- Backs the lower run of a pool cleaner's polyurethane track, midway between the two track wheels.
- Datum: the idler's axle; z = 0 is the inner edge of the track wheels' rims, outward positive.
- The track's inner face runs 37 below the axle. Its guiding lips stand at z −0.3 and 19.3 and reach up to 24 below the axle.
- Track wheels of 77 radius have their axles 110 ahead and 110 behind, 40 higher.
- Two R8 bearings, 28.575 × 6.35 with plastic races, at z −2 to 4.35 and 8 to 14.35. A screw head 26 across starts at z 16.35.
- The outer face carries raised blades, 0.6 high, to match the wheels.
- Up to 31 N when the cleaner stands on land; the track moves at 15 m/min. Sand, chlorine and sun.
- 20,000 a year.

The track's height sets the radius at 37 mm, which leaves 3 mm to the wheels fore and aft: √(110² + 40²) − 77 − 37. At 15 m/min it turns at about 65 rpm.

I make it 18 mm wide. With blades 0.6 high on its face, it then stays 0.7 mm clear of the outer lip, which reaches up past them.

It is moulded in UV-stabilised acetal, which wears well in sandy water; the plain grade would chalk and crack in the sun. The face and the rim are 3.6 mm thick. Twelve pockets from the inner side core out the body between hub and rim, which would sink if it were solid, and leave 2.1 mm ribs. The tread has 60 shallow cross grooves, about 0.7 mm deep and drafted from both faces to the middle.

Each bearing sits in a 28.8 mm bore on six crush ribs, and a shoulder keeps the two apart.

The model, in CadQuery:

```python
"""Idler."""

import math
import cadquery as cq

DRAFT = 1.0
FINE_DRAFT = 0.6
RIB_FILLET = 1
WHEEL_WALL = 3.6
IDLER_R, IDLER_W, IDLER_RIBS, IDLER_RIB_H = 37, 18, 60, 0.7  # narrower than a wheel, so that its blades clear the track's outer lip
RIB_T = 2.1
IDLER_SPOKES = 12
SWIRL_H = 0.6
IDLER_BLADE = [(-13, 28), (-6, 30), (2, 31), (13, 24), (17, 9), (5, 23)]
BEARING_W = 6.35
SEAT_D = 28.8
SHOULDER_D = 25
HUB_D = 35
CRUSH_D, CRUSH_R, CRUSH_RIBS = 28.4, 1.5, 6  # ribs in a bearing's seat: the circle of their crests, their radius, their number
INNER_BEARING = -2
OUTER_BEARING = 8


def slope(degrees):
    return math.tan(math.radians(degrees))


def outline(corners):
    """A sketch through (x, y) corners; a third number rounds that corner."""
    points = [c[:2] for c in corners]
    sketch = cq.Sketch().polygon(points + points[:1])
    for c in corners:
        if len(c) > 2:
            sketch = sketch.reset().vertices(cq.selectors.NearestToPointSelector((c[0], c[1], 0))).fillet(c[2])
    return sketch.reset()


def around(feature, count, start=0):
    """Copies of a feature, spread evenly about the Z axis."""
    turns = [cq.Location((0, 0, 0), (0, 0, 1), start + k * 360 / count) for k in range(count)]
    return cq.Workplane("XY").newObject([feature.val().moved(turn) for turn in turns])


def bearing_seat(z, depth):
    """A clear bore for an R8 bearing. Its ribs crush and centre the bearing, however the moulding shrinks, without pinching the plastic race."""
    ribs = (
        cq.Workplane("XY", origin=(0, 0, z))
        .polarArray(CRUSH_D / 2 + CRUSH_R, 180 / CRUSH_RIBS, 360, CRUSH_RIBS)
        .circle(CRUSH_R)
        .extrude(depth)
    )
    return cq.Workplane("XY", origin=(0, 0, z)).circle(SEAT_D / 2).extrude(depth).cut(ribs)


def wheel_hub(body, width):
    """The hub's bore, with a seat for a bearing on each side of a shoulder; the wheel screw shuts the bearings in."""
    mouth = OUTER_BEARING + BEARING_W + 0.6
    shoulder, lead, crest = SHOULDER_D / 2, SEAT_D / 2 + 0.3, CRUSH_D / 2 - 0.1
    bore = (
        cq.Workplane("XZ")
        .polyline([
            (0, INNER_BEARING),
            (lead, INNER_BEARING),
            (crest, INNER_BEARING + 0.9),
            (shoulder - (OUTER_BEARING - INNER_BEARING - 0.9) * slope(DRAFT), INNER_BEARING + 0.9),
            (shoulder, OUTER_BEARING),
            (shoulder, mouth - 0.9),
            (crest, mouth - 0.9),
            (lead, mouth),
            (lead + (width - mouth) * slope(DRAFT), width),
            (0, width),
        ])
        .close()
        .revolve(360, (0, 0, 0), (0, 1, 0))
    )
    return (
        body.cut(bore)
        .cut(bearing_seat(INNER_BEARING, BEARING_W))
        .cut(bearing_seat(OUTER_BEARING, mouth - OUTER_BEARING))
    )


def wheel_pockets(body, count, inner, outer, mouth, floor):
    """They core out a ring behind a wheel's face, and leave radial ribs between them."""

    def corner(radius, side):
        angle = side * (math.pi / count - math.asin(RIB_T / 2 / radius))
        return radius * math.cos(angle), radius * math.sin(angle)

    sector = (
        cq.Sketch()
        .segment(corner(inner, -1), corner(outer, -1))
        .arc(corner(outer, -1), (outer, 0), corner(outer, 1))
        .segment(corner(outer, 1), corner(inner, 1))
        .arc(corner(inner, 1), (inner, 0), corner(inner, -1))
        .assemble()
        .vertices()
        .fillet(RIB_FILLET + 0.2)
        .reset()
    )
    pocket = (
        cq.Workplane("XY", origin=(0, 0, mouth))
        .placeSketch(sector)
        .extrude(floor - mouth, taper=FINE_DRAFT)
        .faces(">Z")
        .edges()
        .fillet(RIB_FILLET - 0.2)
    )
    return body.cut(around(pocket, count, 180 / count))


def make_idler():
    back, half, hub = IDLER_W - WHEEL_WALL, IDLER_W / 2, HUB_D / 2
    profile = outline([
        (0, INNER_BEARING),
        (hub - 0.1, INNER_BEARING),
        (hub, 0, 0.5),
        (IDLER_R - half * slope(DRAFT), 0, 0.6),
        (IDLER_R, half),
        (IDLER_R - half * slope(DRAFT), IDLER_W, 1.2),
        (0, IDLER_W),
    ])
    idler = cq.Workplane("XZ").placeSketch(profile).revolve(360, (0, 0, 0), (0, 1, 0))

    groove = (
        cq.Workplane("XY", origin=(IDLER_R - 0.2, 0, -0.1))
        .polyline([(-IDLER_RIB_H, -0.3), (1, -1.3), (1, 1.3), (-IDLER_RIB_H, 0.3)])
        .close()
        .extrude(half + 0.1, taper=DRAFT)
        .mirror("XY", (0, 0, half), union=True)
    )
    idler = idler.cut(around(groove, IDLER_RIBS, 180 / IDLER_RIBS))

    idler = wheel_hub(idler, IDLER_W)
    idler = wheel_pockets(idler, IDLER_SPOKES, hub + 0.6, IDLER_R - WHEEL_WALL, 0, back)

    blade = (
        cq.Workplane("XY", origin=(0, 0, IDLER_W))
        .moveTo(*IDLER_BLADE[0])
        .threePointArc(IDLER_BLADE[1], IDLER_BLADE[2])
        .threePointArc(IDLER_BLADE[3], IDLER_BLADE[4])
        .threePointArc(IDLER_BLADE[5], IDLER_BLADE[0])
        .close()
        .extrude(SWIRL_H)
    )
    return idler.union(around(blade, 6))


result = make_idler()
```
